On a welding machine's wire feed, 180 fixed axles a year stand out from a 10 mm steel plate, each clamped through insulating bushes with a 12.2 mm bore and a 3 mm flange on either face, because the copper wire they guide is live. The wire runs 65 mm before the plate, either over a pulley on a 12 x 32 x 10 mm ball bearing, whose inner ring is 18.4 mm across, or between two loose discs of 12.2 mm bore that start at 60 mm. A 6 mm nut holds the bearing; before it a felt brake's 3 mm washer, which must not turn, starts at 77.5 mm, followed by a spring 14 mm long and an M12 lock nut 14.4 mm high that sets the drag, and the wire loads the axle with an estimated 200 N at most.

One axle has to suit both pulley and discs, so everything starts from a shoulder 60 mm before the plate. It is 17 mm across and so touches only the bearing's inner ring. Behind it a 22 mm collar reaches back to the bush, where the rear nut clamps it.

I turn it from C45. If the clamped collar took none of the bending, 200 N x 73 mm on the rear thread's 9.85 mm root would give 155 N/mm2, about half of what C45 bears before it yields.

The bearing's seat is 11.98 mm, so the ring slides on by hand. The front M12 thread starts at 68 mm, 2 mm inside the bearing, so the nut reaches the ring before the thread runs out.

From 76.5 mm outward a flat is milled 4.5 mm from the axis. The brake's washer has a matching hole and can't turn, so the pulley doesn't unscrew the setting. The stack ends at 108.9 mm and the stud at 111 mm, so it reaches right through the lock nut.

The part in CadQuery (millimetres):

```python
"""Long stud."""

import cadquery as cq

SLIP = 0.02
LANE = 65  # the wire's plane before the plate's front face, which is z = 0
BUSH_FLANGE = 3
STUD_FLAT = (4.5, LANE + 11.5)
NOSE, TAIL = 46, 38  # the lengths before the wire's plane and behind the plate's front face
EDGE = 1

end = LANE + NOSE
seat = (12 - SLIP) / 2  # shaft seat 6201

# radius and z, with the standing edges chamfered
outline = [
    (0, -TAIL),
    (6 - EDGE, -TAIL),
    (6, -TAIL + EDGE),
    (6, BUSH_FLANGE),
    (11 - EDGE, BUSH_FLANGE),
    (11, BUSH_FLANGE + EDGE),
    (11, LANE - 8 - EDGE),
    (11 - EDGE, LANE - 8),
    (8.5, LANE - 8),
    (8.5, LANE - 5 - EDGE),
    (8.5 - EDGE, LANE - 5),
    (seat, LANE - 5),
    (seat, end - EDGE),
    (seat - EDGE, end),
    (0, end),
]
stud = cq.Workplane("XZ").polyline(outline).close().revolve(360, (0, 0), (0, 1))

flat = (
    cq.Workplane("XY")
    .box(6 - STUD_FLAT[0], 12, end - STUD_FLAT[1], centered=(False, True, False))
    .translate((STUD_FLAT[0], 0, STUD_FLAT[1]))
)

result = stud.cut(flat)
```
